This plate carries a 12.5 kg outdoor sun tracker on three levelling feet, each bolted to the table; 40 are needed a year. Positions are from the tracker's vertical axis, with x toward one foot. The feet's bushes are 11.5 in diameter, on a 298 circle. On top sit a drum (bore 204, flange 227, five M4 on 219 from 0°, sealed by a 206 × 2 O-ring) and, inside it, a bearing housing (spigot 66 × 1.4, six M5 on 91 from 30°, one 3 mm dowel on 91 at 0°). A slip ring with a 44.5 flange passes up the middle. A box of 136 × 163 hangs below on six M4 at x ±60, y 0 and ±72. A 16 mm grommet at (−48, 44) passes a cable. A bubble level sits at (129, 0) on three M2 on a 21 circle from 60°. Someone may push with 100 N, 544 above the table.

Loose on the table, the tracker would topple at a push of some 17 N, so the feet's bolts must hold it. The full push then puts 100 × 544/223.5 = 243 N on one foot, plus 41 N of weight. I mill the plate from 6061, 7 thick, as a 227 disc with three lobes that widen inward at 30° a side. Under the O-ring's groove 5.5 is left; there, some 100 wide and 44.5 from the foot, that load makes about 25 MPa. The thickness also gives the M5 screws 1.2 diameters of thread, so no nuts are needed.

A ring 3 high and 203.85 across centres the drum. The O-ring's groove lies just outside it, 3 wide and 1.5 deep, so drum and plate meet metal to metal. A 66 recess, 1.5 deep, centres the housing, and a 47 opening lets the slip ring through from below. Lobe tips reach 163, which leaves 8 mm of metal beyond each foot's hole. There are also three 7.5 anchor holes on a 258 circle; the level covers the one at 0°, so only two are free. The tracker doesn't need them, as its feet are bolted down.

CAD program (CadQuery, mm):

```python
"""Base plate."""

import math
import cadquery as cq

GROOVE_W = 1.5
GROOVE_DEEP = 0.8
THICK_GROOVE_W = 3
THICK_GROOVE_DEEP = 1.5
DOWEL_D = 3
TIGHT = 0.02  # a pin's hole is reamed this much under
BUSH_D = 11.5
PLATE_T = 7
PLATE_D = 227
LOBE_TIP, LOBE_TIP_W, LOBE_SLOPE, LOBE_ROOT_R = 163, 32, 30, 6.5
FOOT_R, ANCHOR_R, ANCHOR_D = 149, 129, 7.5
LEVEL_SCREW_R = 10.5
PLATE_PILOT_D, PLATE_PILOT_DEEP = 66, 1.5
PLATE_CABLE_AT, PLATE_CABLE_D, PLATE_OPENING = (-48, 44), 16, 47  # the slip ring passes the opening
DRUM_PILOT_W, DRUM_PILOT_H, DRUM_PILOT_PLAY, DRUM_FOOT_SEAL = 3, 3, 0.15, 206  # a ring that centres the drum, and the O-ring round it
BOX_SCREWS = [(x, y) for x in (-60, 60) for y in (-72, 0, 72)]  # from below
DRUM_D = 209
DRUM_SCREW_R, DRUM_SCREWS = 109.5, 5
DRUM_WALL = 2.5
DRUM_BORE = DRUM_D - 2 * DRUM_WALL
DRUM_PILOT_D = DRUM_BORE - DRUM_PILOT_PLAY
DRUM_PILOT_BORE = DRUM_PILOT_D - 2 * DRUM_PILOT_W
HOUSING_BOLT_R = 45.5


def polar(radius, angle):
    return radius * math.cos(math.radians(angle)), radius * math.sin(math.radians(angle))


def circle_of(radius, count, first=0):
    return [polar(radius, first + k * 360 / count) for k in range(count)]


def washer(outside, bore, thickness):
    return cq.Workplane("XY").circle(outside / 2).circle(bore / 2).extrude(thickness)


def seal_groove(bore, width=GROOVE_W, deep=GROOVE_DEEP):
    """For an O-ring of this bore, in the face."""
    return washer(bore + 2 * width, bore, deep).translate((0, 0, -deep))


LEVEL_SCREWS = [(ANCHOR_R + x, y) for x, y in circle_of(LEVEL_SCREW_R, 3, 60)]
HOUSING_BOLTS, HOUSING_DOWEL = circle_of(HOUSING_BOLT_R, 6, 30), polar(HOUSING_BOLT_R, 0)

flare = LOBE_TIP * math.tan(math.radians(LOBE_SLOPE)) / 2
lobe = (
    cq.Workplane("XY")
    .polyline([
        (LOBE_TIP, -LOBE_TIP_W / 2),
        (LOBE_TIP, LOBE_TIP_W / 2),
        (LOBE_TIP / 2, LOBE_TIP_W / 2 + flare),
        (LOBE_TIP / 2, -LOBE_TIP_W / 2 - flare),
    ])
    .close()
    .extrude(PLATE_T)
)
plate = cq.Workplane("XY").circle(PLATE_D / 2).extrude(PLATE_T)
for angle in (0, 120, 240):
    plate = plate.union(lobe.rotate((0, 0, 0), (0, 0, 1), angle))
plate = (
    plate.edges("|Z")
    .filter(lambda e: abs(math.hypot(e.Center().x, e.Center().y) - PLATE_D / 2) < 0.01)
    .fillet(LOBE_ROOT_R)
)

plate = plate.union(washer(DRUM_PILOT_D, DRUM_PILOT_BORE, DRUM_PILOT_H).translate((0, 0, PLATE_T)))
plate = plate.cut(seal_groove(DRUM_FOOT_SEAL, THICK_GROOVE_W, THICK_GROOVE_DEEP).translate((0, 0, PLATE_T)))

top = cq.Workplane("XY", origin=(0, 0, PLATE_T))
plate = plate.cut(top.circle(PLATE_PILOT_D / 2).extrude(-PLATE_PILOT_DEEP))
for places, diameter in (
    ([(0, 0)], PLATE_OPENING),
    (circle_of(FOOT_R, 3), BUSH_D),
    (circle_of(ANCHOR_R, 3), ANCHOR_D),
    (LEVEL_SCREWS, 2),
    (circle_of(DRUM_SCREW_R, DRUM_SCREWS), 4),
    (HOUSING_BOLTS, 5),
    ([HOUSING_DOWEL], DOWEL_D - TIGHT),
    (BOX_SCREWS, 4),
    ([PLATE_CABLE_AT], PLATE_CABLE_D),
):
    plate = plate.copyWorkplane(top).pushPoints(places).hole(diameter, PLATE_T)

result = plate
```
